This part closes the open back of a drone's PC-ABS camera housing and must keep the tilting camera in its bearings. From the point midway between the two stereo barrels, on the housing's back face: the barrels are 16 mm across outside and 12.8 inside, at ±57 mm. Between them two tapering wings meet a middle section 46 mm wide and 21 mm high, centred 11 mm up. There the camera's 4 mm trunnion on one side, and the 4 mm neck of its tilt servo on the other, lie 15 mm deep in two walls, which stand from ±10.3 to ±11.9 mm at the back, in slots open to the back that narrow from 4.8 to 4.2 mm. Two 2.2 mm screws pass forward into the housing at ±36 mm, 4 mm up. They come through the gimbal carrier that holds the housing; round each screw a pad of the carrier, 5 mm wide and 6 mm high, bears on the cover's back. Four thin leads leave in pairs at ±16.5 mm, 15.5 mm up, through 5 mm rubber bushes. The camera weighs 8 g. 1,000 a year are needed.

A flat plate 1.6 mm thick follows the housing's outline. What it adds is two fingers, each 1.6 mm thick at the root and 12.9 mm long, that run down the bearing slots and end 0.1 mm short of the trunnion and the servo's neck. They turn the open slots into closed bearings without bearing caps or extra screws. They taper from 4.6 to 4.0 mm with the slots, so they also locate the cover.

Short rings, 12.5 mm across and 1.5 mm high, enter the barrels with 0.15 mm of play all round and line up the ends. Two 2.4 mm holes pass the screws, and two 5 mm holes take the bushes.

PC-ABS matches the housing, so both shrink and move alike with heat. All features stand on one side or go straight through, so the mould needs no slides.

The part in build123d (millimetres):

```python
"""Vision cover. It shuts the camera housing's back; two fingers locate it and close the tilting camera's bearings.
y runs up and z forward, into the housing; z = 0 is the housing's back face."""

from build123d import *

CUT = Mode.SUBTRACT
WALL = 1.6
NOSE_LEADS, CAMERA_BUSH = [(-16.5, -15), (16.5, -15)], (5, 3.2, 3)
STEREO_BASE = 114
BARREL_D = 16
STEREO_EYES = [(-STEREO_BASE / 2, 0), (STEREO_BASE / 2, 0)]
BAR_WING = [(18, 1.5), (STEREO_BASE / 2, -6), (STEREO_BASE / 2, 6), (18, 20)]
PILOT_Y = 11
PILOT_Z = 15
FORK_HALF, FORK_BACK, FORK_GAP, TRUNNION_D = 23, 10.5, 10.3, 4
BAR_SCREWS, BAR_LEADS = [(-36, 4), (36, 4)], [(x, 15.5) for x, _ in NOSE_LEADS]


def level(z):
    return Plane.XY.offset(z)


def pad(x, y, length, width, radius=0, plane=Plane.XY):
    with BuildSketch(plane) as sketch, Locations((x, y)):
        RectangleRounded(length, width, radius) if radius else Rectangle(length, width)
    return sketch.sketch


def rounds(d, z0, z1, at=((0, 0),), mode=Mode.ADD, d1=None):
    """Bosses or holes from z0 up to z1 at each place; d1 gives them draft."""
    stand = (Align.CENTER, Align.CENTER, Align.MIN)
    with Locations(*at), Locations((0, 0, z0)):
        if d1 is None:
            Cylinder(d / 2, z1 - z0, align=stand, mode=mode)
        else:
            Cone(d / 2, d1 / 2, z1 - z0, align=stand, mode=mode)


def tube(d, bore, length):
    with BuildPart() as piece:
        rounds(d, 0, length)
        rounds(bore, 0, length, mode=CUT)
    return piece.part


wings = BAR_WING + [(-x, y) for x, y in reversed(BAR_WING)]
with BuildPart() as cover:
    with BuildSketch():
        Polygon(*wings, align=None)
        add(pad(0, PILOT_Y, 2 * FORK_HALF, 2 * FORK_BACK))
        with Locations(*STEREO_EYES):
            Circle(BARREL_D / 2)
    extrude(amount=-WALL)
    for s in (1, -1):
        loft([pad(s * (FORK_GAP + 1), PILOT_Y, WALL - less / 2, TRUNNION_D + 0.6 - less, 0, level(z))
              for z, less in ((0, 0), (PILOT_Z - TRUNNION_D / 2 - 0.1, 0.6))])
    with Locations(*STEREO_EYES):  # spigots in the barrels
        add(tube(BARREL_D - 2 * WALL - 0.3, BARREL_D - 2 * WALL - 2.5, 1.5))
    rounds(2.4, -WALL, 0, BAR_SCREWS, CUT)
    rounds(CAMERA_BUSH[0], -WALL, 0, BAR_LEADS, CUT)

result = cover.part
```
